Users read the angle of a rotary platform by eye, to 0.2 degrees, on a scale that turns with its gear wheel at up to 2 rpm. The wheel offers a flat seat up to 196 mm across, a centring lip of 159.9 mm and four M2.5 threads on 181 mm. Beside the scale stands a fixed vernier with ten divisions of 1.1 degrees on either side of its zero; its edge lies 104 mm from the axis and its top 1.9 mm above the seat. Part of the drive reaches over the scale, 2.9 mm above the seat. The scale stays on when the platform is baked at 150 C, and 40 are needed a year.

Vernier divisions of 1.1 degrees call for a scale with a tick at every degree; together they read to 0.1 degree. At 206 mm across, one degree is π x 206 / 360 = 1.8 mm at the edge, wide enough for ticks of 0.3 mm. The edge runs 1 mm from the vernier.

Sheet of 1.9 mm brings both tops level, so the reading does not shift with the eye's position. The M2.5 heads are countersunk, because the drive passes only 1 mm above.

Every fifth tick is 9.5 mm long instead of 4.5, and has a dot except where a screw sits. There are no figures yet, and these must be added.

The laser engraves and cuts the aluminium in one set-up, which keeps the ticks true to the bore. The 160 mm bore has 0.05 mm a side on the lip. That shifts a reading by about 0.05 / 103 rad = 0.03 degrees.

CAD program (CadQuery, mm):

```python
"""Scale ring. A tick at every degree; a long tick and a dot at every fifth."""

from math import cos, radians, sin
import cadquery as cq

CLEAR = {2: 2.4, 2.5: 2.9, 3: 3.4, 4: 4.5, 5: 5.5}
SUNK_HEAD = 2.24
SHEET_T = 1.9
SCALE_D = 206
SCALE_BORE = 160
DOT_CIRCLE, DOT_D, DOT_STEP, SCALE_SCREWS = 181, 2.2, 5, 4
TICK_W, TICK_DEPTH, TICK_L, LONG_TICK_L = 0.3, 0.3, 4.5, 9.5


def polar(r, angle):
    return r * cos(radians(angle)), r * sin(radians(angle))


DOT_ANGLES = [angle for angle in range(0, 360, DOT_STEP) if angle % (360 // SCALE_SCREWS)]

r = SCALE_D / 2
ring = (
    cq.Workplane("XY")
    .circle(r)
    .circle(SCALE_BORE / 2)
    .extrude(SHEET_T)
    .faces(">Z")
    .workplane()
    .polarArray(DOT_CIRCLE / 2, 0, 360, SCALE_SCREWS)
    .cskHole(CLEAR[2.5], SUNK_HEAD * 2.5, 90)
)

for start in range(1, DOT_STEP):
    ring = (
        ring.faces(">Z")
        .workplane()
        .polarArray(r, start, 360, 360 // DOT_STEP)
        .rect(2 * TICK_L, TICK_W)
        .cutBlind(-TICK_DEPTH)
    )

result = (
    ring.faces(">Z")
    .workplane()
    .polarArray(r, 0, 360, 360 // DOT_STEP)
    .rect(2 * LONG_TICK_L, TICK_W)
    .cutBlind(-TICK_DEPTH)
    .faces(">Z")
    .workplane()
    .pushPoints([polar(DOT_CIRCLE / 2, angle) for angle in DOT_ANGLES])
    .circle(DOT_D / 2)
    .cutBlind(-TICK_DEPTH)
)
```
